Our dosing pump reaches the bottom of different bottles with a telescopic intake tube. I need the piece that sits at the lower end of the inner tube and seals inside the outer one.

Both tubes are FEP. The inner is 7.6 mm outside with a 6.4 mm bore; the outer has an 8.4 mm bore and slides over the whole inner tube, including the part you enter. The user sets the length over 160 mm by hand, with about 30 N, and it must stay where it is left. That pull mustn't draw your piece out of the inner tube.

The pump sucks up 100 mL in about 3 s. As the bottle empties, the joint stands above the liquid, and any air drawn in there spoils the dose.

It lies in strong acids, alkalis or solvents and is autoclaved in place at 121 °C. 8,000 a year.

An O-ring would be the usual sliding seal, but few rubbers bear all these liquids. A moulded PFA piece can seal by its own interference.

The sealing band is 8.65 mm across, 0.25 mm tight in the outer tube, and only 1 mm long. The same squeeze keeps air out and holds the chosen length by friction. Below the band the head narrows from 8.05 to 7.65 mm, which leads it into the tube.

The spigot goes 10 mm into the inner tube. Its shank is 0.44 mm tight, and a barb of 7.04 mm stretches the bore by 10% to resist the 30 N pull. Over the barb the tube swells to √(7.04² + 7.6² - 6.4²) = 8.15 mm, which still slides inside 8.4 mm.

The bore is 4.4 mm at its narrowest, where 33 cm³/s runs at 2.2 m/s. The mould is gated on the end face and parted at the shoulder, so neither mark touches the band.

CAD program (CadQuery, mm):

```python
"""Tube seal."""

import math
import cadquery as cq

TIGHT = 0.25
CREST, SHANK_TIGHT = 1.1, 0.44  # a barb's crest over the hose's bore, and the interference behind it in the intake tube
INNER_BORE = 6.4
OUTER_BORE = 8.4
SEAL_HEAD = 6
SEAL_SPIGOT = 10


def hose_barb(bore, tight, root, end):
    """The outside of a spigot, from its root to its end."""
    shank, way = (bore + tight) / 2, math.copysign(1, end - root)
    return [(shank, root), (shank, end - way * 2.3), (CREST * bore / 2, end - way * 2), (bore / 2 - 0.1, end)]


band = (OUTER_BORE + TIGHT) / 2
seal = (
    cq.Workplane("XZ")
    .polyline([
        (2.2, -SEAL_HEAD), (band - 0.5, -SEAL_HEAD), (band - 0.3, -2.6), (band, -1.8), (band, -0.8), (band - 0.2, 0),
        *hose_barb(INNER_BORE, SHANK_TIGHT, 0, SEAL_SPIGOT), (2.35, SEAL_SPIGOT),
    ])
    .close()
    .revolve(360, (0, 0, 0), (0, 1, 0))
)

result = seal
```
